In a balancing machine, each heavy pedestal is wound along a fixed chain, and an anchor at either end of the bed holds that chain and also stops the pedestal before it runs off. The anchor stands on the floor of a channel, on two M8 threads 38 mm apart across the bed; taking the middle of that line as datum, the chain's M8 bolt passes along the bed 7.5 mm above the floor, its nut sits over a spanner notch that starts 8 mm outward, and the pedestal's end wall arrives from inward with its lower edge 38 mm up. A spanner torque of about 7 N m on a sprocket of 44.5 mm pitch radius gives 157 N, in the chain or against the stop; the yearly need is 240, for dry, dusty shops.

Two jobs at two heights give this piece its shape: a low hole for the chain bolt and a tall post for the stop. It is milled from S235 flat bar and blackened; 240 a year would not repay a forging die.

The post is 42 mm high, so it overlaps the pedestal's wall by 4 mm. It measures 18 by 16 mm. With 157 N at its tip, 30 mm above the foot, the root sees 157 × 30 / 768 = 6 N/mm².

The thickness of 16 mm, half on each side of the screws, brings the outer face to the edge of the spanner notch, where the nut bears.

The foot is 12 mm thick and 56 mm wide. An M8 cap head, 13 mm across, then clears the 3 mm fillet at the post by 0.5 mm and keeps 2.5 mm of foot outside it. The chain bolt has an 8.5 mm hole, the screws 9 mm.

The model, in build123d:

```python
"""Chain anchor."""

import math
from build123d import *

RIGHT = (1, 0, 0)
BACK = (0, 1, 0)
UP = (0, 0, 1)
BOTH = (-1, 1)
CUT = Mode.SUBTRACT
FOOT_H = 110
BED_H = 300
BED_TOP = FOOT_H + BED_H
CHANNEL_DEPTH = 22
CHAIN_PITCH = 12.7
SPROCKET_TEETH = 22
SPROCKET_R = SPROCKET_TEETH * CHAIN_PITCH / (2 * math.pi)
SHAFT_Z = 30
CHAIN_Z = BED_TOP + SHAFT_Z - SPROCKET_R
ANCHOR_T = 16
ANCHOR_W = 56
ANCHOR_H = 42
ANCHOR_FOOT = 12
ANCHOR_POST = 18
ANCHOR_ROUND = 3
ANCHOR_SCREW_Y = 19
CHANNEL_Z = BED_TOP - CHANNEL_DEPTH


def at(point, z=UP, x=None):
    """A place whose z axis points along z."""
    return Location(Plane(origin=point, z_dir=z, x_dir=x or (BACK if abs(z[0]) > 0.5 else RIGHT)))


def outline(points, plane):
    """A sketch through the points; a third number is that corner's radius."""
    with BuildSketch(plane) as sketch:
        Polygon(*[p[:2] for p in points], align=None)
        for radius in sorted({p[2] for p in points if len(p) > 2}):
            fillet([v for v in sketch.vertices() if any(p[2:] == (radius,) and math.dist(p[:2], (v.X, v.Y)) < 1e-4 for p in points)], radius)
    return sketch.sketch


def prism(points, plane, depth, mode=Mode.ADD):
    extrude(outline(points, plane), depth, dir=plane.z_dir, mode=mode)


def mirrored(half):
    """A whole outline from its right half."""
    return [*half, *[(-p[0], *p[1:]) for p in reversed(half)]]


def rounds(d, points, way, length, mode=Mode.ADD):
    with Locations(*[at(p, way) for p in points]):
        Cylinder(d / 2, length, align=(Align.CENTER, Align.CENTER, Align.MIN), mode=mode)


def holes(d, points, way, depth):
    rounds(d, points, way, depth, CUT)


with BuildPart() as anchor:
    prism(mirrored([(ANCHOR_W / 2, 0), (ANCHOR_W / 2, ANCHOR_FOOT), (ANCHOR_POST / 2, ANCHOR_FOOT, ANCHOR_ROUND), (ANCHOR_POST / 2, ANCHOR_H, ANCHOR_ROUND)]), Plane.YZ.offset(-ANCHOR_T / 2), ANCHOR_T)
    holes(9, [(0, j * ANCHOR_SCREW_Y, 0) for j in BOTH], UP, ANCHOR_FOOT)
    holes(8.5, [(-ANCHOR_T / 2, 0, CHAIN_Z - CHANNEL_Z)], RIGHT, ANCHOR_T)

result = anchor.part
```
